This is the cover that guests see behind the trays of a delivery robot: it closes the rear of the front column from z = 330 to 1,000 mm above the floor, 2,000 a year, and gets wiped daily. With x from the centreline, positive to the robot's left, and y from the seam between the front and rear body shells, positive to the rear, it is held to two uprights (x = ±58, rear face y = -213, M4 at z = 420 and 800) and to the front shell's bosses (±130, y = -217, z = 346, 3.5 mm screws); the shell's edge leaves it about 350 mm of width at the bottom and 250 at the top. Through it pass tray tongues 8 mm high with cables, x = ±48 to ±90 at z = 475, 698 and 942; 10 mm arms at x = ±58 from z = 868 to 938; camera plugs of 16 x 8 mm at (0, 924); M4 screws with their driver at (±58, 540) and (±58, 990); and a 16 mm push button at (109, 838).

The cover carries no load, so a 2.5 mm ABS shell is enough. It is a long shallow trough: a flat face, rounded at both sides, with flanks that lean out by about 11° to meet the shell. That shape comes straight off the tool toward the rear, and every opening lies along the same pull, so no slides are needed.

The screws sit in sunk seats that bear directly on uprights and bosses. Between z = 420 and 800 the moulding's shrinkage varies from part to part by several tenths, so the M4 holes are 4.8 mm rather than the usual 4.5.

Tongue and cable share one opening of 42 x 10 mm. The arms get 12 mm slots, and the four long screws get 9 mm holes, so that the display in front can be released without removing this cover. The sprue stands in the middle at z = 698 and is drilled out there, where a tray's edge hides the hole.

The model, in CadQuery:

```python
"""Front liner."""

import math
import cadquery as cq

BACK = cq.Vector(0, 1, 0)
SIDES = (-1, 1)
WALL = 2.5  # of this cover
SEAM = 0.5
DRAFT = 1
BOSS_DRAFT = 0.6
WELL_D = 9  # room for a screw's head and its driver
COARSE = {3.5: 4, 4: 4.8}  # ISO 273 coarse, for moulded holes that lie far apart
FULLNESS = 2.55
BODY_ROWS = ((185, 237, 280), (260, 235, 280), (360, 229, 280), (450, 223, 279), (720, 211, 269), (1000, 196, 259), (1090, 181, 256), (1115, 170, 255), (1140, 140, 254))
LINER_Z, ARM_Z = 330, 1000  # the seams at this cover's lower and upper ends
PILLAR_EDGE = ((330, -209, -195), (360, -215, -201), (400, -218, -205), (450, -219, -206), (960, -219, -206), (1000, -219, -205), (1050, -221, -195), (1070, -223, 0), (1090, -227, 0), (1110, -235, 0), (1125, -244, 0), (1136, -257, 0))
SPRUE_HOLE = 8
SHELL_SCREW_Z, SHELL_SCREW_X, SHELL_SCREW_Y = 346, 130, -217
FRONT_LINER_SCREW_Z = (420, 800)
POWER_BUTTON = (109, 838)
BUTTON_D = 16
TRAY_TOPS = (484, 707, 951)
TRAY_T = 16
SKIN_T = 3
CARRIER_T = 8
CAMERA_WAY_Z = 924
CAMERA_WAY = (24, 13)
TRAY_WAY = (48, 90)  # the notch for a tongue and a light's cable
TRAY_ARM = ((-213, 938), (20, 938), (20, 930), (-25, 927), (-70, 915), (-110, 910), (-172, 908), (-190, 894), (-193, 868), (-213, 868))
TRAY_ARM_T = 10
SCREEN_SCREW_Z = (540, 990)
UPRIGHT_X = 58
UPRIGHT_BACK = -213


def eased(rows, places, at):
    """The row at a place, on curves that pass through the given rows and never overshoot them."""
    k = min(max(sum(place <= at for place in places) - 1, 0), len(rows) - 2)
    rate = lambda i: [(b - a) / (places[i + 1] - places[i]) for a, b in zip(rows[i], rows[i + 1])]
    slope = lambda i: [2 * p * q / (p + q) if p * q > 0 else 0 for p, q in zip(rate(max(i - 1, 0)), rate(min(i, len(rows) - 2)))]
    h = places[k + 1] - places[k]
    t = (at - places[k]) / h
    return [a + (b - a) * t * t * (3 - 2 * t) + h * t * (1 - t) * (p * (1 - t) - q * t) for a, b, p, q in zip(rows[k], rows[k + 1], slope(k), slope(k + 1))]


def row_at(rows, at):
    return eased(rows, [row[0] for row in rows], at)[1:]


def channel(z, edge, face, half, corner, lean, wall=0.0, side_wall=0.0):
    """A liner's section: flat at the depth face, rounded down at both sides to the depth edge. With walls it is the room inside."""
    deep = face - edge - wall
    past = 1 if wall else 0
    half = half - side_wall * math.hypot(1, lean)
    knee = half - lean * deep
    flat = min(knee - max(corner - wall, 1), knee - 1)
    foot, top = edge - past, edge + deep
    side = half + lean * past
    return (
        cq.Workplane("XY", origin=(0, 0, z))
        .bezier([(side, foot), (knee, top), (flat, top)])
        .lineTo(-flat, top)
        .bezier([(-knee, top), (-side, foot)], includeCurrent=True)
        .close()
        .val()
    )


def drafted_pin(at, d, length):
    """A round pin from a point toward the back; it widens by the draft."""
    return cq.Solid.makeCone(d / 2, d / 2 + length * math.tan(math.radians(BOSS_DRAFT)), length, at, BACK)


def well_wall(tip, length):
    """The outside of a sunk screw seat, from the face that it bears on toward the cover."""
    return drafted_pin(cq.Vector(*tip), WELL_D + 4, length)


def well_bore(tip, length, screw):
    tip = cq.Vector(*tip)
    shank = cq.Solid.makeCylinder(COARSE[screw] / 2, WALL + 2, tip - BACK, BACK)
    return drafted_pin(tip + BACK * WALL, WELL_D, length).fuse(shank)


def both_sides(spots):
    return [(s * x, y) for s in SIDES for x, y in spots]


def half_width(rows, y, z):
    half, reach = row_at(rows, z)
    return (half - math.tan(math.radians(DRAFT)) * abs(y)) * max(1 - abs(y / reach) ** FULLNESS, 0) ** (1 / FULLNESS)


def liner_body(heights, wall=0.0):
    sections = []
    half = lambda z: half_width(BODY_ROWS, row_at(PILLAR_EDGE, z)[0], z) - 1
    for z in heights:
        edge, face = row_at(PILLAR_EDGE, z)
        lean = row_at(PILLAR_EDGE, z + 0.5)[1] - row_at(PILLAR_EDGE, z - 0.5)[1]
        side_lean = (half(z + 0.2) - half(z - 0.2)) / 0.4
        sections.append(channel(z, edge + SEAM, face, half(z), min(14, half(z) / 2), 0.2, wall * math.hypot(1, lean), wall * math.hypot(1, side_lean)))
    return cq.Workplane(obj=cq.Solid.makeLoft(sections))


def carrier_z(top):
    return top - TRAY_T + SKIN_T


def tray_bolt_z(top):
    return carrier_z(top) + CARRIER_T / 2


def across(y=-195):
    """x across and z up; its depth runs toward the front"""
    return cq.Workplane("XZ", origin=(0, y, 0))


heights = [LINER_Z + SEAM / 2 + (ARM_Z - LINER_Z - SEAM) * k / 29 for k in range(30)]
seats = [((s * UPRIGHT_X, UPRIGHT_BACK, z), 4) for s in SIDES for z in FRONT_LINER_SCREW_Z] + [((s * SHELL_SCREW_X, SHELL_SCREW_Y, SHELL_SCREW_Z), 3.5) for s in SIDES]

room = liner_body(heights, WALL)
for seat, _ in seats:
    room = room.cut(well_wall(seat, 30))

liner = liner_body(heights).cut(room)
for seat, _ in seats[-2:]:
    liner = liner.union(well_wall(seat, 8))
for seat, screw in seats:
    liner = liner.cut(well_bore(seat, 30, screw))

tray_ways = (
    across()
    .pushPoints(both_sides([(sum(TRAY_WAY) / 2, tray_bolt_z(top)) for top in TRAY_TOPS]))
    .rect(TRAY_WAY[1] - TRAY_WAY[0], CARRIER_T + 2)
    .extrude(17)
    .edges("|Y")
    .fillet(1)
)
arm_ways = (
    across()
    .pushPoints(both_sides([(UPRIGHT_X, (TRAY_ARM[0][1] + TRAY_ARM[-1][1] - 1) / 2)]))
    .rect(TRAY_ARM_T + 2, TRAY_ARM[0][1] - TRAY_ARM[-1][1] + 1)
    .extrude(17)
)
camera_way = across().center(0, CAMERA_WAY_Z).rect(*CAMERA_WAY).extrude(17).edges("|Y").fillet(3)
screen_screws = across().pushPoints(both_sides([(UPRIGHT_X, z) for z in SCREEN_SCREW_Z])).circle(WELL_D / 2).extrude(17)
power_button = across().center(*POWER_BUTTON).circle(BUTTON_D / 2 + 0.1).extrude(17)
sprue_hole = across(-200).center(0, tray_bolt_z(TRAY_TOPS[1])).circle(SPRUE_HOLE / 2).extrude(12)

result = (
    liner.cut(tray_ways)
    .cut(arm_ways)
    .cut(camera_way)
    .cut(screen_screws)
    .cut(power_button)
    .cut(sprue_hole)
)
```
